- Holds down two lead batteries that stand side by side in a vehicle.
- Datum: the batteries' top face, midway between them.
- The gap between them is 12 wide. Each battery is 138 wide, 229 long and weighs 16.5 kg.
- Two M6 threaded rods rise through the gap, 60 either side of the datum along it, and end 14 above the batteries.
- Grips sunk in the lids begin 74 from the datum along the gap and must stay open to the hand.
- A lid closes the bay 49 above.
- Load: a jolt of 1 g upwards, 330 N in all.
- The batteries are lifted out by hand for replacement, so this comes off each time.
- Indoor, 200 a year.

Both batteries can share one strip across their gap, held by the two rods. I make it a channel of 3 mm galvanised sheet, laser-cut and folded twice, which needs no coating afterwards.

It is 48 mm wide. Allowing for the outer bend radii, about 12 mm of flat lies on each battery. The bends also turn a smooth edge to the plastic.

The flanges stand up 20 mm. They keep the strip straight between rods 120 mm apart when the nuts are tightened, and stay well under the lid.

The length is 142 mm, so each end stops 3 mm before the grips. Each rod carries half the jolt, 165 N. The holes are 6.6 mm, and two nuts free the whole clamp.

CAD program (build123d, mm):

```python
"""Battery clamp."""

import math
from functools import cache
from build123d import *

UP = (0, 0, 1)
RIGHT = (1, 0, 0)
AFT = (0, 1, 0)
SIDES = (1, -1)


def at(x, y, z, way=UP):
    """A place whose z points along way."""
    return Location(Plane((x, y, z), x_dir=AFT if way[0] else RIGHT, z_dir=way))


def on(spots, z=0, way=UP):
    return [at(x, y, z, way) for x, y in spots]


CLEARANCE = {3: 3.4, 4: 4.5, 5: 5.5, 6: 6.6, 8: 9, 10: 11}
WALL = 3
BATTERY_ROD_Y = 60


def holes(places, d, depth=None):
    with Locations(*places):
        Hole(d / 2, depth)


def rounded(points, radii):
    """A polygon with a radius at each corner; 0 leaves it sharp."""
    with BuildSketch() as sketch:
        Polygon(*points, align=None)
        for point, radius in zip(points, radii):
            if radius:
                fillet(sketch.vertices().sort_by_distance(point)[0], radius)
    return sketch.sketch


def inset(points, t):
    """The line that runs t to the left of points, and the turn at each point (positive to the left)."""
    ways = [math.atan2(b[1] - a[1], b[0] - a[0]) for a, b in zip(points, points[1:])]
    turns = [0, *((b - a + math.pi) % math.tau - math.pi for a, b in zip(ways, ways[1:])), 0]
    return [(x - t * math.sin(way + turn / 2) / math.cos(turn / 2), y + t * math.cos(way + turn / 2) / math.cos(turn / 2))
            for (x, y), way, turn in zip(points, [ways[0], *ways], turns)], turns


def folded(points, t):
    """The section of a folded sheet that lies to the left of points; the inside radius is its thickness."""
    other, turns = inset(points, t)
    near = [0 if not turn else 2 * t if turn > 0 else t for turn in turns]
    return rounded([*points, *other[::-1]], [*near, *(r and 3 * t - r for r in near[::-1])])


@cache
def make_battery_clamp():
    with BuildPart() as part:
        extrude(Plane.XZ * folded([(-24, 20), (-24, 0), (24, 0), (24, 20)], WALL), amount=BATTERY_ROD_Y + 11, both=True)
        holes(on([(0, s * BATTERY_ROD_Y) for s in SIDES]), CLEARANCE[6])
    return part.part


result = make_battery_clamp()
```
